This frame carries the two wheels of the left-hand rubber track on a pushable desk model, and fills the space inside the belt with what looks like running gear.

Datum: the wheels' mid-plane, midway between the axles; heights from the desk; aft and inboard positive.

- Idler: 21.5 mm diameter, 4 mm wide, free on a 2 × 10 mm dowel 46 mm forward, 12.8 mm up.
- Sprocket: 46 mm aft at the same height. Its 4 mm axle enters from inboard, with a 7 mm journal between wheel and head.
- Belt, as moulded: inner faces at 2.8 and 22.8 mm. Guide lugs run 2.3 to 4.3 mm each side of the mid-plane, with tips at 5.0 and 20.6 mm. Central studs are 1.6 mm wide and 0.9 mm tall. Once fitted, the belt is stretched by 2% over the two 21.5 mm wheels, which hold its runs 0.75 mm further out, so the model stands 0.75 mm higher than the heights given here.
- Chassis: two beams, 9 mm long and 7 mm high, centred 11 mm forward and 17 mm aft at axle height. They end 2 mm inboard of the mid-plane.
- Load: at worst the model's whole 3 N on one side.
- 25 a year.

With 3 N to carry, the belt's running space sets the shape, not strength. The frame is resin, printed in one piece with its detail and painted grey.

The main body is 13 mm wide and lies between 6.4 and 18.2 mm up, clear of the guide lugs. Its top ridge narrows to 4.4 mm and ends at 20.3 mm, 0.3 mm below the lugs' tips as moulded and 1.05 mm below them once the belt is fitted. The rollers are dummies. Their treads occupy the narrow lanes between studs and lugs and stop 0.2 mm or more short of the belt, so they add no drag. The two upper rollers' side discs, 3 mm across, each stand on a foot 3 mm wide and as thick as the disc, 1.3 mm, from its centre down into the body. Without the foot a disc meets the ridge's slope over only about 1 mm², and a sideways push of about 2 N at its top, which fitting the belt can give, breaks it off. The foot's root lies about 3 mm below that top, so the same push bends it with 2 × 3 / (3 × 1.3² / 6) = 7 MPa, which the resin bears easily.

The idler runs in a 4.4 mm fork. Its pin hole is reamed from inboard and stops 2 mm short of the outer face, which stays unbroken.

The sprocket's axle turns in a 4.1 mm hole through a housing 6.6 mm thick. Against the 7 mm journal that leaves 0.4 mm of end float.

Two sockets, 9.2 × 7.2 mm and 4.5 mm deep, take the beams with room for glue and square the frame to the chassis.

The model, in FreeCAD:

```python
"""Left track frame. Its outer face is towards -Y."""

import FreeCAD as App
import Part
from FreeCAD import Vector

PIN_TIGHT = 1.98
PLAY = 0.2
SEAM = 0.1
WHEEL_X = 46
WHEEL_R = 10
WHEEL_W = 4
TRACK_Y = 36
BELT = 1.5
TREAD = 1.3
STRETCH = 0.75
AXLE_Z = WHEEL_R + BELT + TREAD
STUD_LANE = 2.4
FRAME_W, FRAME_LOW, FRAME_HIGH, FRAME_FRONT, FRAME_BACK = 13, 6.4, 18.2, -49.5, 31.3
ROLLERS, CARRIERS, FRAME_SLOT = [(x, 8.3) for x in (-27.5, -1.5, 24.5)], [(x, 20.2) for x in (-31, -1.5)], (-33.3, 14.2)
AXLE_L = 7
AXLE_HOLE = 4.1
HOUSING, IDLER_HOLE = WHEEL_W / 2 + AXLE_L - PLAY, 11
SLEW_X = 3
BEAMS, BEAM_W, BEAM_H, BEAM_END = (SLEW_X - 14, SLEW_X + 14), 9, 7, 34
Y_AXIS = Vector(0, 1, 0)


def both_sides(d, points, inner, outer):
    """Discs at points (x, z), from inner to outer on both sides of the middle."""
    return [
        Part.makeCylinder(d / 2, outer - inner, Vector(x, side * inner, z), Vector(0, side, 0))
        for x, z in points
        for side in (-1, 1)
    ]


def prism(points, direction):
    """Closed polygon through points, extruded along direction."""
    return Part.Face(Part.makePolygon(points + points[:1])).extrude(direction)


half, lane = FRAME_W / 2, WHEEL_W / 2 + PLAY

outline = [(FRAME_FRONT, FRAME_HIGH), (FRAME_FRONT, 10.3), (-40.5, FRAME_LOW),
           (FRAME_BACK, FRAME_LOW), (FRAME_BACK, FRAME_HIGH)]
part = prism([Vector(x, -half, z) for x, z in outline], Vector(0, FRAME_W, 0))
for x, z, radius in ((FRAME_FRONT, FRAME_HIGH, 1.5), (FRAME_FRONT, 10.3, 1), (-40.5, FRAME_LOW, 2)):
    corner = min(part.Edges, key=lambda e: e.CenterOfMass.distanceToPoint(Vector(x, 0, z)))
    part = part.makeFillet(radius, [corner])

ridge = prism(
    [Vector(FRAME_BACK, y, z) for y, z in
     ((-half, FRAME_HIGH), (half, FRAME_HIGH), (2.2, 20.3), (-2.2, 20.3))],
    Vector(-65.3, 0, 0),
)
part = part.fuse(ridge)

# end flange
part = part.fuse(Part.makeBox(1.3, FRAME_W + 1, 12.6, Vector(FRAME_BACK, -half - 0.5, 14.1 - 6.3)))
part = part.removeSplitter()

# dummy rollers
for places, tread, flange in ((ROLLERS, 10.6, 7.2), (CARRIERS, 4.6, 3)):
    part = part.multiFuse(both_sides(tread, places, STUD_LANE / 2, WHEEL_W / 2))
    part = part.multiFuse(both_sides(flange, places, half - 1.8, half - 0.5))

# feet of the upper rollers' side discs, from their centres down into the body
feet = [
    Part.makeBox(3, 1.3, 2.5, Vector(x - 1.5, y, z - 2.5))
    for x, z in CARRIERS
    for y in (0.5 - half, half - 1.8)
]
part = part.multiFuse(feet).removeSplitter()

# idler fork
part = part.cut(
    Part.makeCylinder(WHEEL_R + STRETCH + 2 * PLAY, 2 * lane, Vector(-WHEEL_X, -lane, AXLE_Z), Y_AXIS)
)

x, z = FRAME_SLOT
r = 2.2 / 2
reach = 9 / 2 - r
low_left, low_right = Vector(x - reach, -half, z - r), Vector(x + reach, -half, z - r)
high_left, high_right = Vector(x - reach, -half, z + r), Vector(x + reach, -half, z + r)
slot = Part.Wire([
    Part.LineSegment(low_left, low_right).toShape(),
    Part.Arc(low_right, Vector(x + reach + r, -half, z), high_right).toShape(),
    Part.LineSegment(high_right, high_left).toShape(),
    Part.Arc(high_left, Vector(x - reach - r, -half, z), low_left).toShape(),
])
part = part.cut(Part.Face(slot).extrude(Vector(0, 1, 0)))

for x, z in ROLLERS:
    pocket = Part.makeBox(1.4, 1, 1.9, Vector(x - 0.7, -half, z - 0.95))
    corners = [e for e in pocket.Edges if abs(e.tangentAt(e.FirstParameter).y) > 0.9]
    part = part.cut(pocket.makeFillet(0.5, corners))

# axle ends
part = part.multiFuse(both_sides(1, ROLLERS + CARRIERS, half - 1.8, half - 0.2))

# travel motor housing
depth = HOUSING - lane
centre = Vector(WHEEL_X, lane, AXLE_Z)
housing = Part.makeCylinder(6.5, depth, centre, Y_AXIS)
housing = housing.fuse(Part.makeBox(14, depth, 9, centre + Vector(-14, 0, -4.5)))
housing = housing.cut(Part.makeCylinder(AXLE_HOLE / 2, depth, centre, Y_AXIS))
part = part.fuse(housing)

part = part.cut(
    Part.makeCylinder(PIN_TIGHT / 2, IDLER_HOLE, Vector(-WHEEL_X, half, AXLE_Z), Vector(0, -1, 0))
)
width, height = BEAM_W + 2 * SEAM, BEAM_H + 2 * SEAM
for x in BEAMS:
    part = part.cut(
        Part.makeBox(width, half, height, Vector(x - width / 2, TRACK_Y - BEAM_END, AXLE_Z - height / 2))
    )

result = part.removeSplitter()
Part.show(result)
```
